Close the front of a rover's battery tub with a door that comes off by hand. Heights are from the underside of the tub's floor, widths from its centre line.

The tub's outside is 108 mm to each side up to a height of 13.9 mm, with a 3.5 mm radius where the floor turns up. From there it curves outward on a 102 mm radius through 58°, to 156 mm at a height of 100.4 mm. A sill above has its underside at 106.6 mm and is 3.42 mm thick. It has two slots, 21.6 x 3.4 mm, centred 30 mm to each side.

A lip behind the door carries a fixed stud with an 8 mm head, 20 mm to one side at a height of 15 mm. A latch pivot with a 6 mm spigot is fixed to the door 15 mm to the other side, at the same height. Its 10 mm nose reaches 10 mm behind the door, through a 10.6 mm hole in the lip, and carries the door. The pack has its own stops and never loads the door. Dry weather only; two a year.

The door has to come off by hand, so it has no hinges. Two tabs, 20 mm wide, stand in the sill's slots and hold the top; the latch holds the bottom. The tabs rise 7 mm above the sill's underside. That is right through the sill, yet the door comes free: its foot is swung out a little over 10 mm, clear of the stud and the lip, and then it drops a little more than 7 mm. The slots are wider than the sheet, so the door can rock as it goes in.

It carries no load from the pack, so 1.52 mm 5052 aluminium is enough. It is laser-cut flat, its edges are broken for the hands, and it is powder coated.

Up to a height of 100.4 mm the outline follows the outside of the tub and so covers the sheet's cut edge; above that it runs straight up. The top edge stays 0.8 mm below the sill, so the door does not bind. The stud passes through a 10 mm hole with 1 mm all round, and the pivot's spigot sits in a 6.2 mm hole. That hole is plugged while the door is coated, since powder would take 0.12 to 0.2 mm of its width. The seams stay open, which dry weather allows.

CAD program (CadQuery, mm):

```python
"""Battery door: x across the rover from the tub's centre line, y up from the ground. The underside of the tub's floor is at y = 148."""

import math
import cadquery as cq

THIN = 1.52
PLATE = 3.42
BEND_R = 2
RAIL_Z = 258
SILL_Z = RAIL_Z - PLATE
TUB_Y = 108
TUB_Z = 148
TUB_ROLL, TUB_ROLL_R, TUB_KNEE_R, TUB_SHOULDER = 58, 102, 3, 8
LIP_HOLE_Z = 163
TAB_Y, TAB_W, TAB_H, WALL_PLAY = 30, 20, 7, 0.8  # the door's tabs stand in the sill's slots
HOOK_PIVOT_Y = 15
HOOK_STUD_Y = -20
PIVOT_HOLE = 6.2
DOOR_HOLE = 10


def sin(angle):
    return math.sin(math.radians(angle))


def cos(angle):
    return math.cos(math.radians(angle))


TUB_RISE = SILL_Z - THIN - TUB_Z - BEND_R - THIN - TUB_ROLL_R * sin(TUB_ROLL) - TUB_SHOULDER * cos(TUB_ROLL) - TUB_KNEE_R * (1 - sin(TUB_ROLL))
ROLL_Y = TUB_Y + TUB_ROLL_R
ROLL_Z = TUB_Z + BEND_R + THIN + TUB_RISE
openings = {(HOOK_STUD_Y, LIP_HOLE_Z): DOOR_HOLE, (HOOK_PIVOT_Y, LIP_HOLE_Z): PIVOT_HOLE}

roll_y = ROLL_Y - TUB_ROLL_R * cos(TUB_ROLL)
wall = (
    cq.Workplane("XY")
    .moveTo(0, TUB_Z)
    .lineTo(TUB_Y - BEND_R - THIN, TUB_Z)
    .tangentArcPoint((TUB_Y, TUB_Z + BEND_R + THIN), relative=False)
    .lineTo(TUB_Y, ROLL_Z)
    .tangentArcPoint((roll_y, ROLL_Z + TUB_ROLL_R * sin(TUB_ROLL)), relative=False)
    .lineTo(roll_y, SILL_Z - WALL_PLAY)
    .lineTo(0, SILL_Z - WALL_PLAY)
    .close()
    .extrude(THIN)
    .mirror("YZ", union=True)
)
tabs = (
    cq.Workplane("XY")
    .pushPoints([(-TAB_Y, SILL_Z), (TAB_Y, SILL_Z)])
    .rect(TAB_W, 2 * TAB_H)
    .extrude(THIN)
    .edges("|Z")
    .fillet(1)
)
wall = wall.union(tabs)
for (y, z), diameter in openings.items():
    wall = wall.cut(cq.Workplane("XY").center(y, z).circle(diameter / 2).extrude(THIN))

result = wall
```
